At the left end of a moving beam, a drive belt turns round an idler pulley. We need the piece that covers it at front, top and rear, to keep fingers and cables out.

Datum, in mm: x right from the beam's end, y back from its middle, z up from its underside. The beam fills y -18 to 18 and z 0 to 12. The idler's bracket rises to z 63.5. The pulley's hub reaches forward to y -16, and a screw head back to y 45.8.

Two flat end plates, cut to your outline, close the sides; their inner faces are at x 0 and x 50. The outer plate holds the whole cover to the beam. The cover goes on from above.

Stay above z 0, because a fixed post passes 3 mm below, and in front of a cable tray at y 58. The beam accelerates at 9 m/s². We build 600 a year.

A strip 50 mm wide fits between the two end plates and is bent over the idler, open at the bottom so that the cover drops on from above. At 600 a year, laser cutting and straight bends need no tooling of their own. All three bends go the same way.

The sizes follow from what is inside:
- The rear wall's inner face is at y 47.5, 1.7 mm behind the screw head.
- The roof's inner face is at z 70.5, 7 mm above the bracket.
- The front wall's inner face is at y -20.5, 4.5 mm ahead of the pulley's hub.

A sloping panel with 8 mm outside radii joins roof and front. Both walls end at z 0, so the post still passes.

The sheet is 1.5 mm aluminium 5052, which bends and welds well. The beam has to accelerate the cover: this piece weighs about 41 g (15,300 mm³), where steel would weigh 120 g. Powder coating follows once the end plates are welded on.

CAD program (CadQuery, mm):

```python
"""Idler cover wrap."""

import cadquery as cq

COVER_T = 1.5
IDLER_COVER_W = 53
IDLER_COVER = [(49, 0), (49, 72), (-8, 72), (-22, 62), (-22, 0)]
BEND_R = 2 * COVER_T
FRONT_R = 8

profile = IDLER_COVER
width = IDLER_COVER_W
length = width - 2 * COVER_T

# The outside of the wrap, with its bends rounded
body = cq.Workplane("YZ").polyline(profile).close().extrude(length)
body = (
    body.edges("|X")
    .edges(cq.selectors.BoxSelector((-1, -23, 61), (length + 1, -7, 73)))
    .fillet(FRONT_R)
)
body = body.edges("|X and >Y and >Z").fillet(BEND_R)

# Bent sheet, open at the bottom and at both ends
result = body.faces("<Z or <X or >X").shell(-COVER_T)
```
